A cooling blower of 19 kg has to stand at the right height beside a furnace, on the concrete floor of the pit. Its outlet is bolted to an air duct whose axis is 357 above that floor. The outlet's centre is 297 above the underside of the blower's foot.

The foot is a flat plate, 170 × 162 and 6 thick, with four 10 mm holes at 140 × 132. M8 bolts go through it, and a fitter must be able to get a spanner on their nuts. The duct holds the blower's far end, so the support only carries weight and some vibration. Design what goes between foot and floor. We build 40 furnaces a year.

The height follows from the duct: 357 − 297 = 60. A channel folded from 5 mm S235 gives it in one piece, with two bends and no welding.

It is 200 wide and 180 long, so the 170 × 162 foot lies wholly on the flat top. The legs run the full length and spread the load on the concrete.

Four 9 mm holes at 140 × 132 take the M8 bolts. Both ends stay open, and there is 55 of height under the top, so a spanner reaches the nuts. The holes sit 25 from the inner face of each leg, which keeps the nuts clear of the bend radius.

The blank is cut with its holes, folded and painted. There are no floor fixings, because the duct already locates the blower.

The model, in build123d:

```python
"""Blower stool."""

from build123d import *

CLEAR = {4: 4.5, 6: 6.6, 8: 9, 10: 11, 12: 13.5, 16: 17.5, 20: 22}  # ISO 273, medium
BASE_H = 60
BLOWER_FEET = (140, 132)
STOOL_W, STOOL_L, STOOL_T = 200, 180, 5
STANDING = (Align.CENTER, Align.CENTER, Align.MIN)


def corners(size, z=0):
    return [Pos(i * size[0] / 2, j * size[1] / 2, z) for i in (-1, 1) for j in (-1, 1)]


def boss(d, z0, z1, *places, mode=Mode.ADD):
    with Locations(*[place * Pos(0, 0, z0) for place in places or [Location()]]):
        Cylinder(d / 2, z1 - z0, align=STANDING, mode=mode)


def bore(d, z0, z1, *places):
    boss(d, z0, z1, *places, mode=Mode.SUBTRACT)


def folded_section(plane, width, height, t):
    with BuildSketch(plane) as section:
        for inset, mode in ((0, Mode.ADD), (t, Mode.SUBTRACT)):
            RectangleRounded(width - 2 * inset, 2 * (height - inset), 2.5 * t - inset, mode=mode)
        Rectangle(width, height, align=(Align.CENTER, Align.MAX), mode=Mode.SUBTRACT)
    return section.sketch


with BuildPart() as part:
    extrude(folded_section(Plane.XZ, STOOL_W, BASE_H, STOOL_T), STOOL_L / 2, both=True)
    bore(CLEAR[8], 0, BASE_H, *corners(BLOWER_FEET))

result = part.part
```
